Inside the sealed camera head of a patrol robot, an 84 × 76 mm circuit board with M3 holes at 75 × 67 mm must stand square to an end plate, so that plate and board come out together; 50 heads are built a year. Measured from the plate's inner face and the tilt axis, two M4 screws come through the plate 41 mm ahead of the axis, 28 mm above and below it, a camera's back lies 67 mm ahead, and a gear 65 mm across turns on the axis 19 to 29 mm from the plate. The opposite plate is 110 mm away, the head is 120 mm high inside, and the board weighs under 0.1 kg but meets 3 g shocks.

An angle answers this: one leg on the end plate, the other under the board. The load is only about 3 N at 3 g, so 2 mm 5052 with a single bend is stiff enough, and it is laser cut, folded and anodised without tooling.

The web lies 58 mm ahead of the tilt axis. That is 9 mm clear of the camera's back, and with the board on 8 mm posts there are still about 16 mm for its components before the gear. The web is 91 mm long and 82 mm wide, so the board lies wholly on it; the web ends 19 mm short of the opposite plate.

The foot is 26 mm long. Its two 5.4 mm holes, for pressed-in M4 nuts, lie 17 mm from the web's outer face, which keeps the nuts well clear of the bend. Four 4.2 mm holes in the web take pressed-in M3 posts for the board.

The model, in CadQuery:

```python
"""Board carrier."""

import cadquery as cq

CLINCH_HOLE = {4: 5.4, 5: 6.4}
STANDOFF_HOLE = {3: 4.2, 4: 7.1}
SHEET_T = 2
SHEET_R = 2.5
AXIS_BOARD = (84, 76)
BOARD_EDGE = 4.5
CARRIER_Y, CARRIER_L, CARRIER_H, CARRIER_FOOT, CARRIER_BOARD = -58, 91, 82, 26, 48
CARRIER_SCREWS = [(CARRIER_Y + 17, s * 28) for s in (-1, 1)]


def make_board_carrier():
    """An angle on the end plate, whose inner face is x = 0. Its web's outer face lies on z = 0 and runs from the plate along +X; the tilt axis is at z = 58, and +Y is up."""
    carrier = (
        cq.Workplane("XZ")
        .polyline([
            (0, 0),
            (CARRIER_L, 0),
            (CARRIER_L, SHEET_T),
            (SHEET_T, SHEET_T),
            (SHEET_T, CARRIER_FOOT),
            (0, CARRIER_FOOT),
        ])
        .close()
        .extrude(CARRIER_H / 2, both=True)
    )
    carrier = (
        carrier.edges("|Y")
        .edges(cq.selectors.NearestToPointSelector((SHEET_T, 0, SHEET_T)))
        .fillet(SHEET_R)
    )
    carrier = (
        carrier.edges("|Y")
        .edges(cq.selectors.NearestToPointSelector((0, 0, 0)))
        .fillet(SHEET_R + SHEET_T)
    )
    board_holes = (
        cq.Workplane("XY", origin=(CARRIER_BOARD, 0, 0))
        .rarray(AXIS_BOARD[0] - 2 * BOARD_EDGE, AXIS_BOARD[1] - 2 * BOARD_EDGE, 2, 2)
        .circle(STANDOFF_HOLE[3] / 2)
        .extrude(SHEET_T)
    )
    screw_holes = (
        cq.Workplane("YZ")
        .pushPoints([(y, x - CARRIER_Y) for x, y in CARRIER_SCREWS])
        .circle(CLINCH_HOLE[4] / 2)
        .extrude(SHEET_T)
    )
    return carrier.cut(board_holes).cut(screw_holes)


result = make_board_carrier()
```
